This part holds a drumming woodpecker sculpture on a tree. Datum: bark at strap mid-height; X out, Y across, Z up, mm.
- Trunk radius 56; rubber saddles fill X0–2.5; webbing 20×1.2, pulled to 100 N.
- Rocking frame: hinge X21 Z19, bush flanges at Y±14.25, Ø4×6 shoulder screws with M3×8 threads. It slopes 36° down and needs stopping at −3° and +6°. Its lugs (Y±15.7–21.1) offer undersides 4.6 below the slope line, 13–19 along, and faces 9.5 along.
- Buffer 12×4, top 18 along and 24.7 below; 150 N, 15 times a second.
- Battery: top cells Ø10.5 at X13.2 and X31.6, Z−33.3; band 10 wide from Y−11.5.
- Driver board, Y−32.5: 2.2×8 tapping screws X29 Z−1.2, X15.1 Z−15.9; rest X29.2 Z−23.3.
- Controller, Y24: 2.2×8 tapping screws X25.1 Z−19.1, X13.5 Z−47.8; rest X35.9 Z−44.5.
- Microphone boot Ø8.9×4 with 3 mm foam, facing Y21, X25 Z−7.5.

Outdoors; two a year.

So many odd faces on one body, twice a year, call for printing. ASA stands the sun. It prints on its back, so the knuckle's faces stand upright and the layers run along the strap slot.

The body is 28 mm wide, so each hinge face has 0.25 mm of play to its flange. Each face takes a brass insert in a 4 mm bore, since screws would strip bare plastic. The slot is 3 × 22 mm with rounded mouths, so the webbing bends round 3 mm and not over an edge.

Blocks on both sides, 7 mm wide, are cut to the frame's lugs at −3° and +6°, so both lugs land flat. The buffer sits 1.5 mm deep in a pocket and sees 150 N / 113 mm² = 1.3 MPa.

A keel reaches 4 mm down between the two top cells and keeps the pack from shifting in X; along Y the band's grip holds it. A tunnel lets the band through. Each board stands on three 6 mm posts, two of them with 1.8 mm pilot holes. The microphone pocket has a 2 mm slit, so that a lead with its plug on can be laid in.

CAD program (FreeCAD, mm):

```python
"""Base."""

import math
import FreeCAD as App
import Part
from FreeCAD import Vector

NEAR, FAR = -1, 1
HINGE_X, HINGE_Z, KNUCKLE_R = 21, 19, 6.5
BASE_HALF, BASE_TOP, CHEEK_T = 14, 14, 4
SLOT_X, SLOT_W, SLOT_H, SLOT_R, SLOT_BEND_Y = 6.5, 3, 22, 3, 11.5
BACK_X = 2.5
WING_Y, WING_T = 17.5, 3.5
POST_D, PILOT_D, PILOT_DEPTH = 6, 1.8, 7.5
MIC_AT = (25, -7.5)
MIC_D = 6
MIC_SLIT = 2
BOOT_D = 8.5
BOOT_T = 4
SCREEN_T = 3
KEEL_H = 4  # keys the battery pack
SLOPE = 36
ROCK = (-3, 6)
DECK = (-2.5, 6.5)
HEEL_X = 9.5
SOLE_X = 19
SOLE_Z = -4.6
REST_X = 18
REST_L = 30
REST_FOOT_FLOOR = 1.5
BUFFER_D, BUFFER_T, BUFFER_SUNK = 12, 4, 1.5  # about 170 N/mm, for 12 to 18 bounces a second; it takes the sideways move of the frame's foot in shear
INSERT_D = 4
HINGE_INSERT_L = 10
LEAD_IN = 0.4
GLUE = 0.1
CELL_D = 10.5
CELL_PITCH = 10.6
PACK_X = 13.2
PACK_Z = -33.25
BAND_Y = -11.5
BAND_W = 10
CELLS = [(PACK_X + column * CELL_PITCH * math.cos(math.pi / 6), PACK_Z - (row + column % 2 / 2) * CELL_PITCH) for column in range(3) for row in range(4)]
FOOT_Z = PACK_Z + CELL_D / 2
DRIVER_AT = (16.6, -32.5, -8)
DRIVER_TILT = 3.5
DRIVER_HOLES, DRIVER_REST = [(12, 7.5), (-1, -8)], (13.5, -14.5)
CONTROL_AT = (35.5, 24, -40)
CONTROL_TILT = 22
CONTROL_HOLES, CONTROL_REST = [(17.5, 15.5), (17.5, -15.5), (-17.5, -15.5), (-17.5, 15.5)], (-2, -4)
POWER_WIRE = 1.6
PAIR_R = POWER_WIRE
BRAID_R = 1.7

X, Y, Z = Vector(1, 0, 0), Vector(0, 1, 0), Vector(0, 0, 1)


def polar(r, angle):
    return r * math.cos(math.radians(angle)), r * math.sin(math.radians(angle))


def valley(a, b, r):
    """A round of radius r that lies against two cells, to the right of the way from the first to the second."""
    (x0, z0), (x, z) = CELLS[a], CELLS[b]
    dx, dz = polar(CELL_D / 2 + r, math.degrees(math.atan2(z - z0, x - x0) - math.acos(CELL_PITCH / (CELL_D + 2 * r))))
    return x0 + dx, z0 + dz, r


PAIR_SEAT, BRAID_SEAT = valley(3, 7, PAIR_R), valley(7, 11, BRAID_R)
BAND_ROUND = [(*CELLS[3], CELL_D / 2), PAIR_SEAT, (*CELLS[7], CELL_D / 2), BRAID_SEAT, (*CELLS[11], CELL_D / 2), (*CELLS[8], CELL_D / 2),
              (30.5, -26, 3), (PACK_X - CELL_D / 2 + 2, -25, 2)]
HINGE = App.Placement(Vector(HINGE_X, 0, HINGE_Z), App.Rotation(Y, SLOPE))
DRIVER = App.Placement(Vector(*DRIVER_AT), App.Rotation(Y, DRIVER_TILT) * App.Rotation(X, 90))
CONTROL = App.Placement(Vector(*CONTROL_AT), App.Rotation(Y, CONTROL_TILT) * App.Rotation(X, -90) * App.Rotation(Z, 180))
REST_TIP = DECK[1] + 0.3 - REST_L
REST_FOOT_Z = REST_TIP - REST_FOOT_FLOOR


def xz(frame, x, y, z):
    """Where a point of the frame lies, seen along Y."""
    point = frame.multVec(Vector(x, y, z))
    return point.x, point.z


def outline(y, points):
    """A face square to Y with the corners (x, z)."""
    corners = [Vector(x, y, z) for x, z in points]
    return Part.Face(Part.makePolygon(corners + corners[:1]))


def discs(d, start, end, *centres):
    """Cylinders along Y, from start to end."""
    return [Part.makeCylinder(d / 2, abs(end - start), Vector(x, start, z), Vector(0, math.copysign(1, end - start), 0)) for x, z in centres]


def wrap(y, wheels, grow=0.0):
    """What a taut band encloses that runs anticlockwise round the wheels (x, z, radius), grown outward."""
    normals = [math.degrees(math.atan2(b[1] - a[1], b[0] - a[0]) - math.acos((a[2] - b[2]) / math.dist(a[:2], b[:2]))) for a, b in zip(wheels, wheels[1:] + wheels[:1])]

    def rim(wheel, angle):
        dx, dz = polar(wheel[2] + grow, angle)
        return Vector(wheel[0] + dx, y, wheel[1] + dz)

    edges = []
    for k, wheel in enumerate(wheels):
        come, go = normals[k - 1], normals[k]
        edges.append(Part.Arc(rim(wheel, come), rim(wheel, come + (go - come) % 360 / 2), rim(wheel, go)).toShape())
        edges.append(Part.LineSegment(rim(wheel, go), rim(wheels[(k + 1) % len(wheels)], go)).toShape())
    return Part.Face(Part.Wire(edges))


def bores(direction, d, depth, *mouths):
    """Holes with a lead-in, which enter at the mouths and run along the direction."""
    r = d / 2
    holes = []
    for mouth in mouths:
        lead_in = Part.makeCone(r + LEAD_IN, r, LEAD_IN, mouth, direction)
        holes.append(lead_in.fuse(Part.makeCylinder(r, depth - LEAD_IN, mouth + direction * LEAD_IN, direction)))
    return holes


seat = REST_FOOT_Z - BUFFER_T + BUFFER_SUNK
lowest, highest = (App.Placement(HINGE.Base, App.Rotation(Y, SLOPE - end)) for end in ROCK)
mic_face = WING_Y + WING_T
driver_posts = [xz(DRIVER, *at, 0) for at in (*DRIVER_HOLES, DRIVER_REST)]
control_posts = [xz(CONTROL, *at, 0) for at in (*CONTROL_HOLES[:2], CONTROL_REST)]

profile = outline(-BASE_HALF, [
    (BACK_X, FOOT_Z), (33, FOOT_Z), (33, -22), *[xz(HINGE, x, 0, seat + up) for x, up in ((30.5, 2.7), (26, 0), (9.7, 0))],
    (15, 6), (HINGE_X + 2, BASE_TOP), (HINGE_X - KNUCKLE_R + 1, HINGE_Z), (HINGE_X - KNUCKLE_R - 1.5, BASE_TOP), (BACK_X, BASE_TOP)])
base = profile.extrude(Vector(0, 2 * BASE_HALF, 0))
base = base.fuse(discs(2 * KNUCKLE_R, BASE_HALF, -BASE_HALF, (HINGE_X, HINGE_Z))).removeSplitter()
top_edges = [e for e in base.Edges
             if abs(e.CenterOfMass.z - BASE_TOP) < 0.01 and e.BoundBox.ZLength < 0.01 and e.BoundBox.YLength < 0.01]
base = base.makeFillet(1.2, top_edges)

# Stop blocks: the frame's lugs land on their tops at -3 degrees, before the weight that it whirls can reach the battery, and meet their backs at +6
block = [xz(highest, HEEL_X, 0, -37), xz(HINGE, 23, 0, -37), xz(HINGE, 23, 0, -11), xz(lowest, SOLE_X, 0, SOLE_Z),
         xz(lowest, HEEL_X + 3.5, 0, SOLE_Z), xz(highest, HEEL_X, 0, SOLE_Z - 4)]
for y in (-mic_face, BASE_HALF):
    base = base.fuse(outline(y, block).extrude(Vector(0, mic_face - BASE_HALF, 0)))

# Keel between the pack's two top cells
keel_w = CELL_PITCH * 1.3
keel = Part.makeBox(keel_w, 2 * BASE_HALF, KEEL_H, Vector(CELLS[4][0] - keel_w / 2, -BASE_HALF, FOOT_Z - KEEL_H))
keel = keel.cut(discs(CELL_D + 2 * GLUE, -BASE_HALF - 1, BASE_HALF + 1, CELLS[0], CELLS[8]))
base = base.fuse(keel).removeSplitter()

# Cheek and posts for the driver board
cheek = wrap(-BASE_HALF, [(13, -12, 2), (*driver_posts[2], POST_D / 2 + 0.5), (*driver_posts[0], POST_D / 2 + 0.5), (13, 0, 2)])
base = base.fuse(cheek.extrude(Vector(0, CHEEK_T, 0)))
base = base.fuse(discs(POST_D, -BASE_HALF, DRIVER_AT[1], *driver_posts)).removeSplitter()
base = base.cut(bores(Y, PILOT_D, PILOT_DEPTH, *[Vector(x, DRIVER_AT[1], z) for x, z in driver_posts[:2]]))

# Wing and posts for the controller board
root = Part.makeBox(14, WING_Y - BASE_HALF, 11, Vector(19 - 14 / 2, BASE_HALF, -21 - 11 / 2))
root = root.makeFillet(2, [e for e in root.Edges if e.BoundBox.YLength > 1])
wing = wrap(WING_Y, [(*control_posts[1], 4), (*control_posts[2], 4), (*control_posts[0], 4), (14, -18, 3)])
base = base.fuse(root)
base = base.fuse(wing.extrude(Vector(0, WING_T, 0)))
base = base.fuse(discs(POST_D, mic_face, CONTROL_AT[1], *control_posts)).removeSplitter()
base = base.cut(bores(-Y, PILOT_D, PILOT_DEPTH, *[Vector(x, CONTROL_AT[1], z) for x, z in control_posts[:2]]))

# Far cheek and microphone pocket, with a slit through which the finished lead is laid in
far_cheek = wrap(BASE_HALF, [(13, -12, 2), (23, -16, 2), (*driver_posts[0], POST_D / 2 + 0.5), (13, 0, 2)])
base = base.fuse(far_cheek.extrude(Vector(0, -CHEEK_T, 0)))
base = base.fuse(discs(BOOT_D + 4.5, mic_face, BASE_HALF - CHEEK_T, MIC_AT)).removeSplitter()
base = base.cut(bores(-Y, BOOT_D, SCREEN_T + BOOT_T, Vector(MIC_AT[0], mic_face, MIC_AT[1])))
slit = Part.makeBox(BOOT_D, mic_face - BASE_HALF + CHEEK_T, MIC_SLIT, Vector(0, BASE_HALF - CHEEK_T, -MIC_SLIT / 2))
slit.Placement = App.Placement(Vector(MIC_AT[0], 0, MIC_AT[1]), App.Rotation(Y, SLOPE)) * slit.Placement
base = base.cut(discs(MIC_D, mic_face, BASE_HALF - CHEEK_T, MIC_AT) + [slit])

# Slot for 20 mm webbing, with rounded mouths
bend_x = SLOT_X - SLOT_R
bend_dx, bend_dy = polar(SLOT_R, 45)
slot_z = -SLOT_H / 2
mouth_far = Vector(bend_x, SLOT_BEND_Y + SLOT_R, slot_z)
mouth_near = Vector(bend_x, -SLOT_BEND_Y - SLOT_R, slot_z)
bend_far = Vector(SLOT_X, SLOT_BEND_Y, slot_z)
bend_near = Vector(SLOT_X, -SLOT_BEND_Y, slot_z)
slot = Part.Face(Part.Wire([
    *Part.makePolygon([
        mouth_near,
        Vector(bend_x, -BASE_HALF - 1, slot_z),
        Vector(SLOT_X + SLOT_W, -BASE_HALF - 1, slot_z),
        Vector(SLOT_X + SLOT_W, BASE_HALF + 1, slot_z),
        Vector(bend_x, BASE_HALF + 1, slot_z),
        mouth_far,
    ]).Edges,
    Part.Arc(mouth_far, Vector(bend_x + bend_dx, SLOT_BEND_Y + bend_dy, slot_z), bend_far).toShape(),
    Part.LineSegment(bend_far, bend_near).toShape(),
    Part.Arc(bend_near, Vector(bend_x + bend_dx, -SLOT_BEND_Y - bend_dy, slot_z), mouth_near).toShape(),
]))
base = base.cut(slot.extrude(Vector(0, 0, SLOT_H)))

# Tunnel for the battery band
band_run = Vector(0, BAND_W + 1, 0)
tunnel = wrap(BAND_Y - 0.5, BAND_ROUND, 2.2).extrude(band_run).cut(wrap(BAND_Y - 0.5, BAND_ROUND).extrude(band_run))
base = base.cut(tunnel)
base = base.cut(bores(HINGE.Rotation.multVec(-Z), BUFFER_D + 2 * GLUE, BUFFER_SUNK, HINGE.multVec(Vector(REST_X, 0, seat))))
for side in (NEAR, FAR):
    base = base.cut(bores(Y * -side, INSERT_D, HINGE_INSERT_L + 2, Vector(HINGE_X, side * BASE_HALF, HINGE_Z)))

result = base.removeSplitter()
Part.show(result)
```
